Dirty pool water, 16 m3/h of it, enters a robot's bottom lid and has to pass a filter on its way to the pump. This part is the filter's main panel; two separate end panels will be sewn to its edges, and a 3 mm elastic cord into its mouth at the lid. Heights count from the lid.

Ribs at front and rear stand 190.4 mm apart at the lid and lean inward by 3.3 degrees; each side has 11 of them, at a pitch of 24 mm. The side walls are 285 mm apart and lean by 1 degree. A perforated trough hangs in the middle, with 12 mm square holes that leave about a third of it open where the filter faces it: its underside is 8 mm up, 93 mm wide with rounded corners, and it widens to 115 mm at 142 mm up. Two wire hoops, 76 mm either side of the middle, hold the filter up from inside, with their tops at 140.5 mm. A clogged filter sees up to 8 kPa. Owners rinse it and use it again. 20,000 a year.

Area is what keeps a filter running, so the panel goes up the front, over, down beside the trough, under it, and back the same way at the rear. That makes two lobes, and about 0.68 × 0.28 m = 0.19 m² of felt between the seams. At 16 m3/h the water crosses it at only 23 mm/s on average. Half of the felt faces the trough, and once it is pressed on there, only the third over the holes passes water freely: that leaves about 0.13 m², and 35 mm/s.

It is one band, 1.5 mm thick, cut on a steel-rule die. The overlocked seams to the end panels take about 5 mm of each long edge, and a band cut to its finished width would give a bag 10 mm too narrow for the lid. So it is cut 5 mm wider along both long edges: 294 mm at the mouth, for 284 mm when sewn. The seams are turned inward, as there is no room for them at the side walls. The end panels' designer is asked for the same 5 mm allowance along their sewn edges. The cord is zigzagged onto the felt inside the mouth and needs none. One piece saves the seams that separate walls would need, and felt can be rinsed. The clogging pressure pushes it outward onto the ribs and the trough, so the felt itself spans only short gaps.

The front and rear follow the ribs' lean with 0.1 mm to spare, and the edges, once sewn, the side walls with 0.4 mm. Beside and below the trough the gap is 1 mm. The bends under the trough have a 23 mm radius to suit its corners; those at the top of the lobes have 6 mm. The lobes' inner tops rest on the hoops.

The part in FreeCAD (millimetres):

```python
"""Main panel of the filter bag, bent to shape but not yet sewn, so its long edges still have the seams' allowance. Z is up, and the lid is at Z = 30 (BODY_Z), so heights here are 30 more than those counted from the lid. The screen is the perforated trough."""

import math
import FreeCAD as App
import Part
from FreeCAD import Vector

BIG_WALL = 3.5
BODY_X = 146
BODY_Y = 99
BODY_Z = 30
SCREEN = ((44, 40.5), (58, 205))
SCREEN_T = 2.5
BAG_T, BAG_PLAY, BAG_TOP, BAG_LEAN, BAG_BENDS = 1.5, 0.4, 172, 3.3, (23, 6, 6)  # radii in the middle of the felt: under the screen, and at a lobe's top
BAG_SEAM = 5  # the overlocked seams to the end panels take so much of each long edge


def tan(degrees):
    return math.tan(math.radians(degrees))


def mirrored(half):
    """The whole of an outline whose right half is given."""
    return [*half, *((-a, b) for a, b in half[::-1] if a)]


def inset(points, wall):
    """An anticlockwise polygon, moved inward by wall."""
    moved = []
    for before, corner, after in zip(points[-1:] + points[:-1], points, points[1:] + points[:1]):
        a = (Vector(*corner, 0) - Vector(*before, 0)).normalize()
        b = (Vector(*after, 0) - Vector(*corner, 0)).normalize()
        shift = Vector(-a.y - b.y, a.x + b.x, 0) * (wall / (1 + a.dot(b)))
        moved.append((corner[0] + shift.x, corner[1] + shift.y))
    return moved


def body_x(z):
    """The outside of the inner body's side wall at height z."""
    return BODY_X - (z - BODY_Z) * tan(1)


def inside_body_sides(wall):
    corners = mirrored([(body_x(0) - wall, 0), (body_x(260) - wall, 260)])
    points = [Vector(x, -150, z) for x, z in corners]
    return Part.Face(Part.makePolygon(points + points[:1])).extrude(Vector(0, 300, 0))


def bag_y(z):
    """The outside of the bag's front or rear at height z."""
    return BODY_Y - BIG_WALL - BAG_PLAY - (z - BODY_Z) * tan(BAG_LEAN)


def bag_corners():
    """The run of the bag's band, in the middle of the felt, from under the screen over one lobe to the hem."""
    (y0, z0), (y1, z1), off, top = *SCREEN, SCREEN_T + 1 + BAG_T / 2, BAG_TOP - BAG_T / 2
    beside = [(y0 + off + (y1 - y0) * (z - z0) / (z1 - z0), z) for z in (z0 - off, top)]
    return [(0, z0 - off), *beside, *((bag_y(z) - BAG_T / 2, z) for z in (top, BODY_Z))]


def bag_outline(wall):
    """The bag's section as (y, z, corner radius): two lobes, one each side of the screen; with wall, the room in them."""
    off = wall - BAG_T / 2
    radii = [0, BAG_BENDS[2] - off, BAG_BENDS[1] - off, BAG_BENDS[0] + off]
    return [(y, z if radius else BODY_Z, radius) for (y, z), radius in zip(inset(mirrored(bag_corners()[:0:-1]), off), radii + radii[::-1])]


def bag_section(x):
    """The felt's section at x: along its outside from hem to hem, and back along its inside."""
    corners = bag_outline(0) + bag_outline(BAG_T)[::-1]
    points = [Vector(x, y, z) for y, z, radius in corners]
    bends = []  # start, middle and end of each corner's arc
    for i, (y, z, radius) in enumerate(corners):
        corner = points[i]
        if not radius:
            bends.append((corner, None, corner))
            continue
        a = (points[i - 1] - corner).normalize()
        b = (points[(i + 1) % len(points)] - corner).normalize()
        half = a.getAngle(b) / 2
        reach = radius / math.tan(half)
        middle = corner + (a + b).normalize() * (radius / math.sin(half) - radius)
        bends.append((corner + a * reach, middle, corner + b * reach))
    edges = []
    for i, (start, middle, end) in enumerate(bends):
        edges.append(Part.LineSegment(bends[i - 1][2], start).toShape())
        if middle is not None:
            edges.append(Part.Arc(start, middle, end).toShape())
    return Part.Face(Part.Wire(edges))


def make_filter_bag():
    """One band of felt: front, both lobes, the valley under the screen, and rear."""
    length = BODY_X + BAG_SEAM
    bag = bag_section(-length).extrude(Vector(2 * length, 0, 0))
    return bag.common(inside_body_sides(BIG_WALL + BAG_PLAY - BAG_SEAM))  # sewn, it clears the walls by BAG_PLAY


result = make_filter_bag()
Part.show(result)
```
